60 of these are needed a year, three for each instrument door. The door is a clear acrylic pane, screwed along one edge to an aluminium hinge. The part lets the screw be tightened fully without cracking the pane.

Datum: front face of the pane, z 0, on the screw's axis.

1. The pane reaches to z −5 and a soft rubber strip behind it to z −5.5. Both have a 7.5 mm hole.
2. The hinge's flat face is at z −5.5, with an M5 thread. The screw comes from the front; its head is 9.5 mm across.
3. The screw clamps with up to 3 kN.
4. The part must keep the pane from coming off forwards.
5. The outer screws are 147 mm from the middle one. The door is assembled at 20 °C and used at 10 to 35 °C, and the pane must be free to grow.
6. The pane's edge is 13 mm from the axis. The part stays in view.

Acrylic under a screw head creeps and cracks, so the clamping force has to go round it. A sleeve 5.5 mm long reaches through pane and rubber and stands on the hinge. Its wall, between 7 and 5.2 mm diameter, has 17 mm² of section, so 3 kN gives about 175 N/mm². Stainless steel 303 bears that, and stays bright in view.

A flange 12 mm across and 1.5 mm thick carries the screw head and overlaps the pane by 2.25 mm all round. It keeps the pane in place, while the rubber takes up the play.

Acrylic grows more than aluminium: 147 mm × 47 × 10⁻⁶ × 15 K = 0.10 mm at the outer screws. The sleeve leaves 0.25 mm all round in the 7.5 mm hole.

The bush is round throughout, so it is turned and bored from bar in one clamping and cut off.

The model, in CadQuery:

```python
"""Pane bush."""

import cadquery as cq

PANE_T = 5
CUSHION_T = 0.5
PANE_BUSH = 7
PANE_BUSH_BORE = 5.2
PANE_BUSH_FLANGE = 12
PANE_BUSH_T = 1.5

result = (
    cq.Workplane("XY")
    .circle(PANE_BUSH_FLANGE / 2)
    .extrude(PANE_BUSH_T)
    .union(cq.Workplane("XY").circle(PANE_BUSH / 2).extrude(-PANE_T - CUSHION_T))
    .faces(">Z")
    .workplane()
    .hole(PANE_BUSH_BORE)
)
```
